Couples a multimode fibre to an 850 nm laser or photodiode in a transceiver. Two per module, 600,000 a year. Lengths run along the optical axis from the module's cage stop, in mm.
- LC plug, from the front: ferrule 1.25, end face to stop at 3.5; a nose bore of 3.1 surrounds it; the plug's frame reaches 2.2. Its spring pushes rearward throughout.
- Housing: a rib from 3.35 to 5.15 with a 3.05 seat takes that push; a saddle from 8.0 to 9.1 has a 5.35 seat.
- The second barrel's axis is 6.25 away.
- Diode can, from the rear: cap 3.1 across and 2.8 long on a 3.8 header whose front face is at 9.8; the die is 1.0 behind the cap's face. It is aligned live, ±0.05 sideways and ±0.4 along, then glued.
- The die must be imaged on the fibre's end.
- Case 0 to 70 °C.

Fibre, lens and can have to share one axis, so I make ferrule bore, lens and can socket in a single clear PPSU moulding. Core pins from both ends form them, and the mould parts along the axis to free the neck. Only the stub's outside is turned afterwards, to 2.95, so that it enters the plug's 3.1 bore.

The ferrule bore is 1.253, off a ground pin, with a lead-in of 1.75. Its flat floor at 3.5 stops the ferrule; a shallow pocket in the middle keeps the fibre's end off the plastic.

A 4.0 flange bears on the front of the housing's rib and takes the spring's push. The 3.0 neck passes through the rib with 0.1 of play in length. Behind it the body is 5.3, which leaves 0.95 to its neighbour.

The lens is an asphere of 0.55 radius, with its vertex about 1.55 from the die. The socket, 3.3 at its mouth, leaves the cap about 0.07 sideways, and ends 0.4 short of the header for focusing.

CAD program (FreeCAD, mm):

```python
"""Lens barrel."""

import FreeCAD as App
import Part
from FreeCAD import Vector
from math import sqrt

ROOT_R = 0.3
PLAY = 0.1
CATCH_X = -6.4
FERRULE_X = CATCH_X + 9.9
BORE_D, BORE_L, LEAD_IN = 1.253, 4, 1.75  # LC sleeve, 1.251 to 1.255, off a ground core pin
STUB_D, STUB_CHAMFER, FLANGE_D, FLANGE_X = 2.95, 0.2, 4, 2.5  # the stub enters the LC plug's nose bore of 3.1
NECK_D = 3
NECK_X = 3.35
NECK_L = 1.8
BARREL_D = 5.3
LENS_X, LENS_D, LENS_R, LENS_CONIC = 6.2, 1.1, 0.55, -1.2  # asphere: at index 1.64 it images a die 1.55 from its vertex on the fibre
BARREL_END = 9.4
SOCKET_D = 3.3
stub_d = STUB_D

front, shoulder = FERRULE_X - BORE_L, NECK_X + NECK_L + PLAY
bore, stub, socket = BORE_D / 2, stub_d / 2, SOCKET_D / 2
sags = [(r**2 / (LENS_R + sqrt(LENS_R**2 - (1 + LENS_CONIC) * r**2)), r) for r in (n * LENS_D / 40 for n in range(21))]
lens = [(LENS_X + sags[-1][0] - sag, r) for sag, r in sags]
section = [  # the LC ferrule stops on the bore's flat floor
    lens[-1], (LENS_X, socket - 0.04), (BARREL_END, socket), (BARREL_END, BARREL_D / 2), (shoulder, BARREL_D / 2),
    (shoulder, NECK_D / 2), (NECK_X, NECK_D / 2), (NECK_X, FLANGE_D / 2), (FLANGE_X, FLANGE_D / 2), (FLANGE_X, stub),
    (front + STUB_CHAMFER, stub), (front, stub - STUB_CHAMFER), (front, LEAD_IN / 2), (front + LEAD_IN / 2 - bore, bore),
    (FERRULE_X, bore), (FERRULE_X, 0.3), (FERRULE_X + 0.2, 0.25), (FERRULE_X + 0.2, 0), lens[0],
]
roots = ((LENS_X, socket - 0.04), (FLANGE_X, stub))

asphere = Part.BSplineCurve()
asphere.interpolate([Vector(x, r, 0) for x, r in lens])
outline = Part.Wire([Part.makePolygon([Vector(x, r, 0) for x, r in section]), asphere.toShape()])
barrel = Part.Face(outline).revolve(Vector(0, 0, 0), Vector(1, 0, 0), 360)

# a full circle has a single vertex, in the plane of the section
root_edges = [
    e for e in barrel.Edges
    if len(e.Vertexes) == 1 and any((e.Vertexes[0].Point - Vector(x, r, 0)).Length < 1e-4 for x, r in roots)
]
barrel = barrel.makeFillet(ROOT_R, root_edges)

result = barrel
Part.show(result)
```
